Design the link between shoulder and elbow of a small robot arm. The two joint housings face each other on one axis, and the link's shoulders must be 126 mm apart. They stay 0.5 mm clear of the housings: the link's ends bear on the sockets' floors, and so set the arm's length. The sockets' depths count from the link's shoulders.

At the shoulder the link enters a 76 mm socket, 11 mm deep. Six M4 screws come in radially, 5.75 mm from the link's shoulder. At the elbow the socket is 64 mm and 8.5 mm deep, with six M3 screws at 4.5 mm. Screws sit at 30, 90, 150 degrees and so on. A rubber band round each socket presses a lip on the link's end-facing shoulder, out to 88.2 mm diameter at the shoulder joint and 74.2 mm at the elbow.

A 3.5 mm cable passes inside with plenty of slack. The bending moment is 33 N m with 3 kg at 500 mm reach, and the tool should sag little. Rain, IP67. Sixty a year.

Both ends are round and share one axis, so the link is turned from thick 6061-T6 tube, and no weld can pull the ends out of line.

The elbow's 64 mm socket limits the bore. At 56 mm it leaves a 4 mm wall in that spigot, eight turns of M3 thread, and the cable has ample room. The M4 threads at the other end get 10 mm.

Between the ends the tube is 66 mm outside, a 5 mm wall. Stress is only 33,000 / 13,600 mm³ = 2.4 MPa, so stiffness is the test. If the full moment acted over all 126 mm, the tube would bend by 0.00013 rad, which is 0.07 mm at 500 mm.

Each end has a collar for the band's lip, 89 mm and 75 mm across, so the lip lies wholly on metal. From there the outside steps down to the tube in two cones. The outside is powder coated from collar to collar. The spigots, their end faces and the threads are masked: a spigot has only 0.04 mm of play in its socket, less than the coat would take up.

The model, in FreeCAD:

```python
"""Upper arm tube."""

import FreeCAD as App
import Part
from FreeCAD import Vector

UPPER_ARM = 244
UPPER_TUBE = (66, 56)
GAP = 0.5
RING_SCREWS = 6
SLIP = 0.04


class JointSize:
    """One size of arm joint. z runs from the housing's open end to its cap, x along the branch that takes the link."""

    def __init__(j, d, reach, band, socket, screw):
        j.d = d
        j.reach = reach
        j.band = band
        j.socket = socket
        j.screw = screw


SHOULDER = JointSize(d=90, reach=64, band=11, socket=76, screw=4)
ELBOW = JointSize(d=76, reach=54, band=8.5, socket=64, screw=3)
UPPER_TUBE_L = UPPER_ARM - SHOULDER.reach - ELBOW.reach


def outline(corners):
    """A closed face in the XZ plane through corners (x, z); a negative third number chamfers the corner."""
    points = []
    for k, (x, z, *size) in enumerate(corners):
        p = Vector(x, 0, z)
        if size:
            for q in (corners[k - 1], corners[(k + 1) % len(corners)]):
                along = (Vector(q[0], 0, q[1]) - p).normalize()
                points.append(p + along * -size[0])
        else:
            points.append(p)
    return Part.Face(Part.makePolygon(points + points[:1]))


def section(corners):
    """Half the section of a round piece, from corners (diameter, z)."""
    return outline([(d / 2, *rest) for d, *rest in corners])


def spoke(r, z, angle):
    """A place on a barrel, with its z pointing outward."""
    turn = App.Placement(Vector(), App.Rotation(Vector(0, 0, 1), angle))
    return turn * App.Placement(Vector(r, 0, z), App.Rotation(Vector(0, 1, 0), 90))


def cross_holes(places, d, depth):
    """Holes that start on a round face."""
    hole = Part.makeCylinder(d / 2, depth + 0.2, Vector(0, 0, -depth))
    return [hole.transformed(p.toMatrix()) for p in places]


RING_ANGLES = [(k + 0.5) * 360 / RING_SCREWS for k in range(RING_SCREWS)]


def spigot_holes(j):
    return [spoke(j.socket / 2, -(j.band + GAP) / 2, a) for a in RING_ANGLES]


def tube_section(first, second, tube, length):
    """z = 0 is the link's shoulder at the first joint, z = length that at the second."""
    def end(j):
        collar = j.d - 1
        step, slope = (collar + tube[0]) / 2, (collar - tube[0]) / 5
        return [(tube[1], -j.band, -0.5), (j.socket - SLIP, -j.band, -0.4), (j.socket - SLIP, 0), (collar, 0, -0.3), (collar, 2), (step, 2 + slope), (step, 4 + slope), (tube[0], 4 + 2 * slope)]
    return end(first) + [(d, length - z, *edge) for d, z, *edge in end(second)[::-1]]


def far_end(length):
    return App.Placement(Vector(0, 0, length), App.Rotation(Vector(1, 0, 0), 180))


def link_tube(first, second, tube, length):
    link = section(tube_section(first, second, tube, length)).revolve(Vector(0, 0, 0), Vector(0, 0, 1), 360)
    holes = []
    for j, place in ((first, App.Placement()), (second, far_end(length))):
        holes += cross_holes([place * p for p in spigot_holes(j)], j.screw, (j.socket - tube[1]) / 2 + 0.3)
    return link.cut(holes)


UPPER_LINK = (SHOULDER, ELBOW, UPPER_TUBE, UPPER_TUBE_L)

result = link_tube(*UPPER_LINK)
Part.show(result)
```
